Three upright posts join a cart's deck to its dashboard, and each end needs a piece that spreads its load into thin sheet: 120 a year. The posts are 30 x 30 steel tube with a 2 mm wall. The deck is 2 mm steel, the dashboard 3 mm. The outer posts stand with their centres 20 from the deck's edge. All three centres are 18 from the dashboard's rear edge. The worst load is a dummy gun of about 15 kg over one post, doubled by a 2 g bump to some 300 N. Under that post the deck spans 287 clear between two crossmembers.

A tube end set straight on the deck would press a 2 mm wall into 2 mm sheet. A 36 x 36 pad, 3 thick, puts a stiffer plate between them and leaves 3 mm round the tube for a fillet weld. It also moves the weld to the sheet out to a longer edge.

The size can't grow: half a pad is 18, which leaves 2 mm at the deck's edge and none at the dashboard's rear edge. There the pad lies flush, and an edge weld takes the fillet's place. The pressure under the pad is small, 300 N over 1,296 mm², or 0.2 MPa; what counts is how the deck bends. Taken at mid-span, with edges free to tilt and the pad as a circle of radius 20, the load gives 3 × 300 / (2π × 2²) × (1.3 × ln(2 × 287 / (π × 20)) + 1), or about 140 MPa in the 2 mm sheet. Mild steel yields at 235 MPa, so the deck holds. The pad is laser cut from mild steel like its neighbours, with 3 mm corners. It has no top or bottom, so one piece fits both ends of every post.

The part in CadQuery (millimetres):

```python
"""Post pad. Spreads a dash post's load into the thin sheet."""

import cadquery as cq

POST_PAD_T = 3

result = (
    cq.Workplane("XY")
    .rect(36, 36)
    .extrude(POST_PAD_T)
    .edges("|Z")
    .fillet(3)
)
```
